When a teleprinter's cover is lowered on its base, two of these pins have to find it and lead it to its place, even if it comes down 4 mm aside. Each stands in a 10 mm reamed hole through a 4.76 mm aluminium base plate that lies flat on a table, and enters an 11.2 mm hole in a 1.52 mm steel rail of the cover, whose underside rests 2 mm above the plate and is later drawn down to 1.4 mm. One pin may have to take a 150 N sideways push on the cover; the air is dry, and 2,400 are needed a year.

The pin has to catch, guide and then hold sideways, so it has a point, a parallel part and a shank. It is turned from 11SMnPb30 bar, knurled and zinc plated.

The tip is 2 mm across. In an 11.2 mm hole it catches from (11.2 − 2) / 2 = 4.6 mm aside. The cone widens to the full 10 mm over 11 mm of height, a slope of about 20° to the axis, so the rail slides down it.

The parallel part stands 7 mm above the plate. The resting rail's top is at 3.5 mm, so the cover is already in line before it lands.

The shank is 10.04 mm for a press fit and 4.5 mm long, which keeps it 0.26 mm short of the table. A 0.4 mm chamfer starts it in its hole. With 150 N at 3.5 mm, bending is 525 / 98 = 5 MPa.

The part in CadQuery (millimetres):

```python
"""Locating pin."""

import cadquery as cq

BREAK = 0.4  # chamfer on turned ends
BUSHING_FIT = 10
BUSHING_STEPS = [(BUSHING_FIT + 0.04, 4.5), (13, 6), (18, 2), (10, 3)]
PIN_H = 7
PIN_CONE = 11
PIN_TIP = 2

d, seat = BUSHING_STEPS[0]
result = (
    cq.Workplane("XZ")
    .moveTo(0, -seat)
    .lineTo(d / 2 - BREAK, -seat)
    .lineTo(d / 2, -seat + BREAK)
    .lineTo(d / 2, PIN_H)
    .lineTo(PIN_TIP / 2, PIN_H + PIN_CONE)
    .lineTo(0, PIN_H + PIN_CONE)
    .close()
    .revolve(360, (0, 0, 0), (0, 1, 0))
)
```
